Each large joint of a robot arm needs a removable cover over its electronics. Technicians take it off on site, so it must come away with one hand tool. 60 a year, in a light colour, within reach of people.

Datum: the outer face of the joint's inner plate, heights outward.
- Housing rim: 110 mm outside, 98 mm bore, cut on a slope of 20° that crosses the axis at height 25.
- Inner plate: 5 mm thick, with three M3 threads right through it on an 86 mm circle, at 60, 180 and 300° from the rim's high side.
- Circuit board: 94 mm across at height 21, with notches 9.4 mm wide over those threads.
- Leads loop up to height 45 near the axis.
- Knocks from hands and tools; indoor dust and drips.

No mould can be repaid at this number.

Without a mould, and with a sloped rim, a round top and long inner posts, printing in PA12 powder is the plain choice. The material is tough enough for knocks and takes dye.

The shell is 110 mm across with a 2.5 mm wall, and is cut at the same 20° slope as the housing. Its wall ends 1 mm short of the housing's 6 mm rim, and a foam strip fills the gap. The ceiling inside is 51 mm above the plate, clear of the leads. A 14 mm radius round the top leaves no hard edge near people.

If the screws pulled on the thin roof alone, it would bow. So three posts, 8.4 mm across, run from the roof through the board's notches and stand on the inner plate. Each takes an M3 x 50 screw, whose head sits in a 6 mm recess, on the post. Tightening squeezes the post and not the shell.

Posts and wall can't both be relied on to touch. Printing holds about 0.3 mm either way, so with a bare wall on the rim, long posts would leave a gap of that size over the board, and short ones would let the screws pull on the roof after all. So only the posts touch. The wall's edge is cut back by 1 mm, and a soft closed-cell foam strip, 2.5 mm wide and 2 mm thick, is glued to it. The screws squeeze the strip to between 0.7 and 1.3 mm, so it keeps out dust and drips whichever way the print errs.

CAD program (CadQuery, mm):

```python
"""Large cap. The joint's axis is z, and the inner plate's outer face lies at z = 7; the rim's high side is toward +x."""

import math
import cadquery as cq

CLEAR = {3: 3.4}
d = 110
cap_rim, cap_top, cap_edge = 32, 61, 14
plate = (2, 7)
bolt_circle = 86
cap_screw = 50
CAP_SLANT = 20
CAP_WALL = 2.5
SEAL_GAP = 1  # between wall and rim, for a foam strip 2 thick when free
CAP_ANGLES = (60, 180, 300)


def rounded(*profile):
    """A body of revolution about z through the corners (diameter, z) or (diameter, z, radius)."""
    points = [cq.Vector(p[0] / 2, p[1]) for p in profile]
    outline = cq.Workplane("XZ").moveTo(points[0].x, points[0].y)
    for k in range(1, len(points)):
        point = points[k]
        if len(profile[k]) == 2:
            outline = outline.lineTo(point.x, point.y)
            continue
        back = (points[k - 1] - point).normalized()
        on = (points[(k + 1) % len(points)] - point).normalized()
        reach = profile[k][2] / math.tan(back.getAngle(on) / 2)
        start, end = point + back * reach, point + on * reach
        outline = outline.lineTo(start.x, start.y).tangentArcPoint((end.x, end.y), relative=False)
    return outline.close().revolve(360, (0, 0), (0, 1))


head_z = plate[0] + 0.5 + cap_screw
slant = math.radians(CAP_SLANT)
cap_plane = cq.Plane(
    origin=(0, 0, cap_rim),
    xDir=(math.cos(slant), 0, math.sin(slant)),
    normal=(-math.sin(slant), 0, math.cos(slant)),
)

shell = rounded((0, 0), (d, 0), (d, cap_top - 1.5, cap_edge), (d / 4, cap_top, d), (0, cap_top))
hollow = rounded(
    (0, 0),
    (d - 2 * CAP_WALL, 0),
    (d - 2 * CAP_WALL, cap_top - 1.5 - CAP_WALL, cap_edge - CAP_WALL),
    (0, cap_top - CAP_WALL),
)
below_rim = cq.Workplane(cap_plane).workplane(offset=SEAL_GAP).rect(3 * d, 3 * d).extrude(-2 * d)
posts = (
    cq.Workplane("XY", origin=(0, 0, plate[1]))
    .polarArray(bolt_circle / 2, CAP_ANGLES[0], 360, len(CAP_ANGLES))
    .circle(8.4 / 2)
    .extrude(cap_top - 3.6 - plate[1])
)

lid = (
    shell.cut(hollow)
    .cut(below_rim)
    .union(posts)
    .copyWorkplane(cq.Workplane("XY", origin=(0, 0, cap_top)))
    .polarArray(bolt_circle / 2, CAP_ANGLES[0], 360, len(CAP_ANGLES))
    .cboreHole(CLEAR[3], 6, cap_top - head_z)
)

result = lid
```
